- Job: gives the oil filler plug of a small cast gear housing a thread that survives repeated opening.
- Housing: a plain 14 mm hole through a wall at least 9 mm thick, with a flat 20 mm spot face round it. Take that face as the datum.
- Plug: M10x1. Its thread reaches 12 mm below its flange, and the flange is 14.8 mm across.
- The bush must not reach past the wall, because gears turn behind it.
- Load: hand tightening with a small key. Oil splashes the inner end, and milk and wash water reach the outside.
- 1,500 a year.

The plug comes out at every oil change, so the thread belongs in a separate steel piece. I turn it from free-cutting steel 11SMnPb30 and nickel-plate it against wash water.

The spigot is 13.96 mm in the 14 mm hole. That leaves 0.04 mm for retaining compound, which holds the bush and seals the joint. It goes in 8 mm, short of the wall's inner face. A 0.5 mm chamfer leads it in.

A 19 mm head, 6 mm high, lands on the spot face and sets the depth. It also gives the plug's 14.8 mm flange a full seat. Head and spigot together make a 14 mm through thread, so the plug's 12 mm end stays inside the bush.

The part in OpenSCAD (millimetres):

```openscad
// Filler bush.

$fn = 96;

play = 0.04;  // for the retaining compound, off the spigot's diameter

filler_bush = [
    [5, -8],
    [7 - play / 2 - 0.5, -8],
    [7 - play / 2, -8 + 0.5],
    [7 - play / 2, 0],
    [9.5, 0],
    [9.5, 6 - 0.8],
    [9.5 - 0.8, 6],
    [5 + 0.5, 6],
    [5, 6 - 0.5],
];

rotate_extrude()
    polygon(filler_bush);
```
